The frame of a bottle gripper has two long beams, 80 mm high, with 400 mm clear between them. Four cross members tie them, so the yearly need is 800.

Datum: the middle of the gap, at the beams' mid-height. At each joint a beam has two 9 mm holes, 20 above and 20 below the datum, for M8 screws that reach 18 mm past its inner face. Two of the four members also carry a pair of air cylinders on one vertical side. These are centred 57.5 to either side of the datum, each with four M5 screws on a 40 mm square. Each cylinder pushes with 314 N, square to the member. All four should be the same piece.

A plate lies on top of the beams, and carriages slide below them, so stay within their height. The gripper is splashed, and water must not collect inside.

All four members are one piece, and the cylinders need screw places that can shift a little. A slotted extrusion of 40 × 80 mm in 6063-T6 gives both. It is sawn to 400 mm and stands upright, level with the beams.

Its 8 mm slots lie 40 mm apart, which matches the cylinders' screw square, so nut and screw replace drilled holes. The section also has two core holes of 6.8 mm, 40 mm apart. That is the tapping size for M8, so the ends are only tapped, 22 mm deep, for screws that reach in 18.

Once the screws are in, the core holes are closed at both ends. Without drains, water in the middle hollow and the four small ones in the corners could leave only through the unsealed end joints. The top slot would also hold water, 12 mm deep, and so would the side slots, 6 mm deep behind their lower lips. Cross holes from slot to slot would empty only the core holes.

So three holes go straight down through all 80 mm, 38 mm from each end: an 8 mm hole in the middle of the width, and a 5 mm hole 15 mm to either side of it. The middle one drains the top slot, both core holes and the middle hollow, and the outer ones drain the side slots and the corners. All six lie beyond the threads and clear of the cylinders.

The model, in CadQuery:

```python
"""Cross profile, centred on the datum. Here z runs along it, from beam to beam, and y points up."""

import cadquery as cq

BOTH = (-1, 1)

FRAME_W = 480
PROFILE_W, PROFILE_H, CORE_HOLE = 40, 80, 6.8
SLOT = [(4.1, 0), (4.1, 4.3), (10, 4.3), (10, 6.5), (4.3, 12.2)]  # slot 8: half width, and depth
MIDDLE_VOID = [(5, -11), (16, -4), (16, 4), (5, 11), (-5, 11), (-16, 4), (-16, -4), (-5, -11)]
CROSS_PROFILE_L = FRAME_W - 2 * PROFILE_W
CORES = [(0, s * PROFILE_W / 2) for s in BOTH]


def profile_section():
    """The outline of the 40 x 80 profile with its six slots."""
    a, b = PROFILE_W / 2, PROFILE_H / 2
    slot = [(-half, depth) for half, depth in SLOT] + SLOT[::-1]
    half = [(-a + 1.5, -b), *[(u, v - b) for u, v in slot], (a - 1.5, -b), (a, 1.5 - b), *[(a - v, y + u) for y in (-a, a) for u, v in slot], (a, b - 1.5)]
    return half + [(-x, -y) for x, y in half]


bar = (
    cq.Workplane("XY")
    .polyline(profile_section()).close()
    .polyline(MIDDLE_VOID).close()
    .rarray(30, 70, 2, 2).rect(6, 6)
    .pushPoints(CORES).circle(CORE_HOLE / 2)
    .extrude(CROSS_PROFILE_L / 2, both=True)
)

# end threads: M8, 22 deep, in the core holes
for s in BOTH:
    threads = (
        cq.Workplane("XY", origin=(0, 0, s * CROSS_PROFILE_L / 2))
        .pushPoints(CORES)
        .circle(8 / 2)
        .extrude(-s * 22)
    )
    bar = bar.cut(threads)

# Straight down: the middle holes through top slot, core holes and middle hollow, the outer ones through corners and side slots
for d, across in ((8, (0,)), (5, (-15, 15))):
    drains = (
        cq.Workplane("XZ", origin=(0, PROFILE_H / 2, 0))
        .pushPoints([(x, s * (CROSS_PROFILE_L / 2 - 38)) for x in across for s in BOTH])
        .circle(d / 2)
        .extrude(PROFILE_H)
    )
    bar = bar.cut(drains)

result = bar
```
